A mini indoor quadcopter of about 47 g lands on four feet, one under each motor pod, and a hard landing puts 2.5 N on each. The foot mounts on the flat underside of a pod, through a round hole of 2.2 mm in a floor 1.0 mm thick; the motor hangs 1.1 mm above that floor's upper face, and the foot must hold the craft clear of the ground, and the belly lies 2.4 mm above the pod's underside. We need 400,000 a year, fitted by hand from below, for use on hard floors in dry rooms.

The foot has to cushion a small load and hold itself in a plain hole, so a soft TPE moulding does both without a fastener. A 2.2 mm neck fills the hole, and a 2.8 mm barb catches 0.3 mm a side behind the floor. The barb's tapered tip rises 0.8 mm above the floor, which leaves 0.3 mm under the motor.

Below the pod the stud is 4.6 mm across and 3.9 mm high, with its lower edge rounded at 1.1 mm. A cross hole, 1.3 mm at its waist, makes it give more. About 10 mm² is left beside the hole, so 2.5 N causes only 0.25 MPa.

The mould parts through the stud's axis. Barb and cross hole then draw without slides, and the hole widens toward both ends for release. The gate sits on the barb, where it is hidden.

The model, in CadQuery:

```python
"""Foot. A soft stud with a cross hole; its barb buttons into the pod's floor."""

import cadquery as cq

WALL = 1.0
FOOT_D, FOOT_H, FOOT_EYE, FOOT_NECK, FOOT_BARB = 4.6, 3.9, 1.4, 2.2, 2.8

outline = [(0, -FOOT_H), (FOOT_D / 2 - 0.1, -FOOT_H), (FOOT_D / 2, 0), (FOOT_NECK / 2, 0), (FOOT_NECK / 2, WALL), (FOOT_BARB / 2, WALL),
           (FOOT_BARB / 2, WALL + 0.25), (FOOT_NECK / 2 - 0.2, WALL + 0.8), (0, WALL + 0.8)]
foot = (
    cq.Workplane("XZ")
    .polyline(outline)
    .close()
    .revolve(360, (0, 0, 0), (0, 1, 0))
    .faces("<Z")
    .edges()
    .fillet(1.1)
)

eye = (
    cq.Workplane("XY", origin=(0, 0, -0.4 * FOOT_H))
    .polyline([(0, -FOOT_D), (FOOT_EYE / 2 + 0.1, -FOOT_D), (FOOT_EYE / 2 - 0.04, 0),
               (FOOT_EYE / 2 + 0.1, FOOT_D), (0, FOOT_D)])
    .close()
    .revolve(360, (0, 0, 0), (0, 1, 0))
)

result = foot.cut(eye)
```
